Between shoulder and elbow, a humanoid robot's right upper arm has a metal link and the elbow's drive. Cover the outer half.

- Datum: the upper arm's own turning axis at its upper joint face; x forward, y outward, z up.
- Above, a shoulder cover ends at z = 0.1 in a round mouth of 33.5 mm radius. The arm turns ±150° under it.
- Tapped M3 seats on the link at (4, 20.5, -16) and (-6, 20.5, -42), facing outward.
- Elbow drive: a 60 mm cylinder along y, centred at x = 16, z = -80.5, output face at y = 24.
- The forearm's cover has a round lobe of 32 mm radius on that axis, from y = 23.7 outward. It swings from -60° to 120°. At 0° the forearm points forward; at -60° it is bent up, and the near side of its cover then stands in front of this one, along a line from x = 10, z = -40 to x = 28, z = -11.
- An inner cover meets this one at y = 0.
- 1,000 a year, for dry rooms. Expect handling and light knocks.

Both ends of this cover face something that turns. At the top I make the section round, about 33 mm in radius, and stop it 0.5 mm below the shoulder's mouth (0.9 mm at the seam, as the rim leans by 0.75° for the mould), so the two stay flush at any angle.

At the elbow, two round cuts share the drive's axis. One of 31 mm radius lets the cover slip over the drive. The other, of 37 mm radius, takes away everything beyond y = 23, and the forearm's lobe turns there with about 5 mm round it. The lobe covers most of this opening, so I leave out a floor and accept an open ring round it.

The bent forearm also comes up against the front. I draw the skin in there, to about x = 8 at z = -44, and at -60° the forearm's cover stops about 1 mm away. A finger caught between them would be crushed, so hands stay out of the elbow while its drive is live.

What remains is a small 2 mm shell with free curves. At 1,000 a year I mould it in PC-ABS and paint it. It pulls outward, with flanks leaning by 1.5°. Two 9.5 mm bosses reach in to the link, placed clear of the elbow cut, and the M3 heads disappear in 6.3 mm wells.

The part in build123d (millimetres):

```python
"""Right outer upper arm cover. It is drawn as the left one, with y outward, and mirrored at the end: in the result, outward is -y."""

import math
from types import SimpleNamespace as Sizes
from build123d import *

ELBOW_X, ELBOW_Z = 16, -80.5
X, Y, Z = Vector(1, 0, 0), Vector(0, 1, 0), Vector(0, 0, 1)


def seat(origin=(0, 0, 0), z=Z, x=None):
    """A place whose Z points along z."""
    z = Vector(z).normalized()
    x = Vector(x) if x is not None else Y if abs(z.X) > 0.9 else X
    return Plane(origin, x_dir=x - z * x.dot(z), z_dir=z).location


def point(place, *p):
    return (place * Pos(*p)).position


def way(place, v=Z):
    return point(place, *v) - place.position


def polar(r, angle):
    return r * math.cos(math.radians(angle)), r * math.sin(math.radians(angle))


WALL, SEAM = 2, 0.2
SKIN_DRAFT = 1.5
DRAFT = 0.75
LEAN, TAPER = (math.tan(math.radians(angle)) for angle in (SKIN_DRAFT, DRAFT))
UPPER_ARM_SKIN = Sizes(rows=[(-68.6, -17.5, 16, -35, 33, 4), (-44, -28, 8, -35, 34, 3.4), (-22, -32, 20, -34, 34, 2.6), (-0.4, -33, 32.5, -33.3, 33.3, 2)], start=(3, "edge"), end=None, seam=("y", 0))


def superellipse(angle, n):
    c, s = polar(1, angle)
    r = (abs(c) ** n + abs(s) ** n) ** (-1 / n)
    return r * c, r * s


def rounded(row, depth, how):
    """Rows that close an end over depth: a barrel about "x" or "y", the section turned about one of them ("ball x"), or flat with an "edge" of that radius."""
    z, x0, x1, y0, y1, n = row
    x, y, out = (x0 + x1) / 2, (y0 + y1) / 2, []
    for f in (0.2, 0.3, 0.4, 0.5, 0.6, 0.7, 0.8, 0.87, 0.93, 0.97, 0.99, 1):
        crown = (1 - (1 - f * f) ** (n / 2)) ** (1 / n)
        fx, fy = {"x": (1, f), "y": (f, 1), "ball x": (crown, f), "ball y": (f, crown), "edge": (1, 1)}[how]
        edge, full = abs(depth) * (1 - f) * (how == "edge"), 2 + (n - 2) * f ** 3 if "ball" in how else n
        out.append((z + depth * (0.98 - math.sqrt(1 - f * f)), x + (x0 - x) * fx + edge, x + (x1 - x) * fx - edge, y + (y0 - y) * fy + edge, y + (y1 - y) * fy - edge, full))
    return out


def even(rows, count=18):
    """Rows at even steps, on curves that pass through the given ones and never overshoot them."""
    steps = [math.hypot(b[0] - a[0], max(abs(v - u) for u, v in zip(a[1:5], b[1:5]))) for a, b in zip(rows, rows[1:])]
    steps = [h ** 0.75 for h in steps]
    rates = [[(v - u) / h for u, v in zip(a, b)] for a, b, h in zip(rows, rows[1:], steps)]
    slopes = [rates[0], *([2 * p * q / (p + q) if p * q > 0 else 0 for p, q in zip(a, b)] for a, b in zip(rates, rates[1:])), rates[-1]]
    out = []
    for i in range(count):
        s, k = i * sum(steps) / (count - 1), 0
        while k < len(steps) - 1 and s > steps[k]:
            s, k = s - steps[k], k + 1
        t, h = s / steps[k], steps[k]
        out.append([(1 + 2 * t) * (1 - t) ** 2 * a + t * (1 - t) ** 2 * h * p + t * t * (3 - 2 * t) * b + t * t * (t - 1) * h * q for a, b, p, q in zip(rows[k], rows[k + 1], slopes[k], slopes[k + 1])])
    return out


def stations(skin, wall):
    """The rows of a loft; with wall, those of the room inside it, which runs past an open end."""
    rows, last = skin.rows, len(skin.rows) - 1
    slope = lambda k, i: (skin.rows[min(k + 1, last)][i] - skin.rows[max(k - 1, 0)][i]) / (skin.rows[min(k + 1, last)][0] - skin.rows[max(k - 1, 0)][0])
    rows = [(r[0], *(r[i] + wall * math.hypot(1, slope(k, i)) * (1 if i % 2 else -1) for i in range(1, 5)), r[5]) for k, r in enumerate(rows)]
    for up, k, how in ((1, 0, skin.start), (-1, last, skin.end)):
        first, *rest = rows[::up]
        if how:
            rows = (rounded((first[0] + up * wall, *first[1:]), up * max(how[0] - wall, 1), how[1]) + rest)[::up]
        else:
            rows = ([[size - up * 0.5 * bool(wall) * slope(k, i) for i, size in enumerate(first)]] + rest)[::up]
    return even(rows, 10 + 6 * bool(skin.start) + 6 * bool(skin.end))


def half_body(skin, s, wall=0):
    """What lies on side s of a skin's seam. Flanks and closed ends lean in from the seam and the rim of an open end leans out, so that a straight mould leaves them."""
    axis, seam = skin.seam
    deep, wide = (1, 3) if axis == "x" else (3, 1)
    rows, sections = stations(skin, wall), []
    depth = lambda row: (row[deep + 1] - row[deep]) / 2 + wall
    inward = lambda row, closed, v: LEAN * (v - 0.4 * depth(row)) if closed else TAPER * (depth(row) - v)
    for row in rows:
        share, reach, foot, points = (row[0] - rows[0][0]) / (rows[-1][0] - rows[0][0]), abs(row[deep + (s > 0)] - seam), -0.1 * (1 + wall), []
        for across, out in (superellipse(10 * k, row[5]) for k in range(19)):
            v = foot + (reach - foot) * out
            u = (row[wide] + row[wide + 1] + (row[wide + 1] - row[wide]) * across) / 2 - across * inward(row, True, v)
            z = row[0] + (1 - share) * inward(rows[0], skin.start, v) - share * inward(rows[-1], skin.end, v)
            points.append((seam + s * v, u, z) if axis == "x" else (u, seam + s * v, z))
        sections.append(Wire([Edge.make_spline(points, parameters=list(range(19))), Edge.make_line(points[-1], points[0])]))
    return Solid.make_loft(sections)


CUT = Mode.SUBTRACT
FAR = 400
CLEARANCE = {2: 2.4, 2.5: 2.9, 3: 3.4, 4: 4.5, 5: 5.5}


def circle(r, u=0, v=0):
    with BuildSketch() as sketch:
        with Locations((u, v)):
            Circle(r)
    return sketch.sketch


def oblong(u0, u1, v0, v1, r=0):
    with BuildSketch() as sketch:
        with Locations(((u0 + u1) / 2, (v0 + v1) / 2)):
            RectangleRounded(abs(u1 - u0), abs(v1 - v0), r) if r else Rectangle(abs(u1 - u0), abs(v1 - v0))
    return sketch.sketch


PLANES = {"x": (Plane.YZ, X), "y": (Plane.XZ, Y), "z": (Plane.XY, Z)}


def pad(axis, start, end, sketch, mode=Mode.ADD):
    """Extrudes a sketch between two stations on an axis. Its (u, v) is (y, z) on "x", (x, z) on "y" and (x, y) on "z"."""
    plane, along = PLANES[axis]
    return extrude(Pos(along * start) * (plane * sketch), abs(end - start), dir=along * math.copysign(1, end - start), mode=mode)


def drafted(axis, start, end, sketch, angle=DRAFT):
    """The solid of a pad that narrows toward its end, as a mould wants it."""
    plane, along = PLANES[axis]
    with BuildPart() as prism:
        extrude(sketch, abs(end - start), dir=Z, taper=angle)
        if (end - start) * plane.z_dir.dot(along) * prism.part.center().Z < 0:
            mirror(about=Plane.XY, mode=Mode.REPLACE)
    return Pos(along * start) * plane.location * prism.part


def pegs(places, d, start, end, mode=Mode.ADD):
    """A round of diameter d along Z of each place."""
    with Locations(*[p * Pos(0, 0, (start + end) / 2) for p in places]):
        Cylinder(d / 2, abs(end - start), mode=mode)


def posts(places, d, start, end, mode=Mode.ADD):
    """A moulded round along Z of each place, which widens from d at its start."""
    radii = (d / 2, d / 2 + TAPER * abs(end - start))
    with Locations(*[p * Pos(0, 0, (start + end) / 2) for p in places]):
        Cone(*(radii if end > start else radii[::-1]), abs(end - start), mode=mode)


COVER_SCREW = 3
BOSS = 9.5
WELL = 6.3
WELL_FLOOR = 1.5


def wells(seats, reach=60):
    posts(seats, WELL, WELL_FLOOR, reach, CUT)
    pegs(seats, CLEARANCE[COVER_SCREW], -1, WELL_FLOOR, CUT)


def shell(skin, s, seats):
    """Half a skin, hollowed, with a boss and a well over each seat."""
    with BuildPart() as room:
        add(half_body(skin, s, WALL))
        posts(seats, BOSS, 0, 60, CUT)
    add(half_body(skin, s))
    add(room.part, mode=CUT)
    keep(skin.seam[0], s, skin.seam[1])
    wells(seats)


def keep(axis, s, station=0):
    """Keeps what lies on side s of a seam."""
    pad(axis, station + s * SEAM, -s * FAR, oblong(-FAR, FAR, -FAR, FAR), CUT)


def facing(seats, direction):
    return [p for p in seats if way(p).dot(direction) > 0.5]


FOUR, SIX, STAR = (45, 135, 225, 315), (30, 90, 150, 210, 270, 330), (45, 90, 135, 225, 270, 315)
MEDIUM = Sizes(name="Medium", r=30, nose=23, bearing=(12.5, 20.5), gear=22.5, stator=(17, 25), hub=13, ball=(7.5, 10.5, 4), shank=5.6, tube=(4, 4.5), tracks=(8.75, 14.25), board=25.5, chamfer=3.5,
               z_bearing=(-2, -10), z_shoulder=-8.5, z_flange=(-11.2, -12.7), z_gear=(-10.7, -16, -20), z_stator=(-20.5, -40.5), turns=2, z_board=-46, length=56,
               plate=5, mount=(3, 26.3, SIX, 16), keeper=(2, 8), keys=(60, 240), output=(3, 10, STAR), tapped=7.5, rear=(2.5, 27.7, FOUR, 16), dowel=3, cup=(15, 11.5), cup_dowels=(90, 270),
               passage=8, plug="Nano-Fit 1x4", inlet=(3, 15.5), outlet=12, phase=(1.2, 22.5), bridge=(19, 4), bearings=("RB2508 25x41x8", "6702"), motor="50 x 20, stack 16, 48 V, 1.7 N m peak", grams=(50, 145, 42))
ARM_FACE = 24
ARM_RING = (ARM_FACE + MEDIUM.z_shoulder, ARM_FACE + MEDIUM.z_shoulder + MEDIUM.plate)
ARM_NECK = 12.5
UPPER_ARM_SEATS = [seat((x, ARM_RING[1], z), Y) for x, z in ((4, -16), (-6, -42))] + [seat((-13, ARM_NECK, z), -Y) for z in (-14, -28)]
ELBOW_RECESS = seat((ELBOW_X, ARM_FACE - 1, ELBOW_Z), Y), 74  # the forearm's lobe turns in it


def upper_arm_opening(s):
    return drafted("y", 0, 40 * s, circle(MEDIUM.r + 1, ELBOW_X, ELBOW_Z))


def make_upper_arm_cover(s):
    seats = facing(UPPER_ARM_SEATS, Y * s)
    with BuildPart() as cover:
        shell(UPPER_ARM_SKIN, s, seats)
        if s < 0:  # the inner bosses reach past the seam
            posts(seats, BOSS, 0, ARM_NECK + SEAM)
            wells(seats)
        add(upper_arm_opening(s), mode=CUT)
        posts(ELBOW_RECESS[:1], ELBOW_RECESS[1], 0, 20, CUT)
    return cover.part


outer_upper_arm_cover = make_upper_arm_cover(1)
left = outer_upper_arm_cover

with BuildPart() as right:
    add(mirror(left, Plane.XZ, mode=Mode.PRIVATE))

result = right.part
```
